Each wheel of our delivery robot hangs from a block that is fixed under the end of a leaf spring. Please design the piece on top of the spring that clamps the two together.

Datum: the axle's line, and the spring's top face 39 mm above it on the two front wheels, 27 mm on the other four. "Out" means towards the spring's tip. The block's seat is 40 mm wide and runs from 14 to 44 mm out, with two M8 threads at 29 mm, 10 mm to each side. The spring is 4 mm thick. It leaves the seat inward, over the axle, and must bend freely there.

The wheel can pull with 180 N at the road, 139 mm below the spring's top. Coming off a kerb, it also pushes the axle up with as much as 2.1 kN. The tyre's middle, where this push acts, stands 55 mm to one side of the seat's. At full travel the free room above the spring shrinks from 20 mm at the seat's inner edge to 13 mm at its outer edge. Surroundings: spray, salt, stones. Quantity: 600 a year.

The pull at the road tips the block on the spring with 180 × 139 = 25 N m. The push at the axle acts 16 mm inward of the flat sole and adds up to 2100 × 16 = 34 N m. From the screws to the nearer edge of the sole is about 13 mm, so this takes 59 / 0.013 = 4.5 kN of clamping. The push also acts 55 - 20 = 35 mm beyond the seat's side edge, which is 20 mm from the middle of the two screws, and so takes another 2100 × 35 / 20 = 3.7 kN. Together that is 8.2 kN. Two M8 screws tightened to 20 N m give about 25 kN, three times that.

The cap is milled from aluminium 6061-T6 bar, 40 mm wide like the seat, and anodised. A profile with counterbores needs no tooling that way.

The flat sole covers the seat. Inward of it the underside turns up on a 12 mm radius and rises 8 mm over the next 26 mm, so the spring has no sharp edge to bend over. The top slopes down towards the tip.

The piece is 13.5 mm high at the seat's inner edge and 5 mm at the tip, inside the room allowed. Counterbores of 15 mm sink the button heads and leave 4.5 mm of metal under them.

CAD program (CadQuery, mm):

```python
"""Carrier cap."""

import cadquery as cq

CLEAR = {3: 3.4, 4: 4.5, 5: 5.5, 6: 6.6, 8: 9}
TYRE_D = 200
AXLE_Z = TYRE_D / 2
LEAF_T = 4
LEAF_Z = 135
BLOCK_W = 40
CARRIER_END = 44
LEAF_SCREW_Y = 29
CAP_SEAT = 43.5
LEAF_SCREWS = [(x, LEAF_SCREW_Y) for x in (-10, 10)]


def holes(points, z, d, depth):
    """Cutters for upright holes that start at height z."""
    return cq.Workplane("XY", origin=(0, 0, z)).pushPoints(points).circle(d / 2).extrude(depth)


LEAF_SEAT = LEAF_Z - AXLE_Z

sole = LEAF_SEAT + LEAF_T
profile = [(14, sole), (CARRIER_END, sole), (CARRIER_END, 44), (16, 52.5), (-12, 52.5), (-12, 47)]
radii = [12, 1, 3, 12, 2, 2]

cap = cq.Workplane("YZ").polyline(profile).close().extrude(BLOCK_W / 2, both=True)
for (y, z), r in zip(profile, radii):
    cap = cap.edges("|X").edges(cq.selectors.NearestToPointSelector((0, y, z))).fillet(r)

cap = cap.cut(holes(LEAF_SCREWS, LEAF_SEAT, CLEAR[8], 20))
cap = cap.cut(holes(LEAF_SCREWS, CAP_SEAT, 15, 20))

result = cap
```
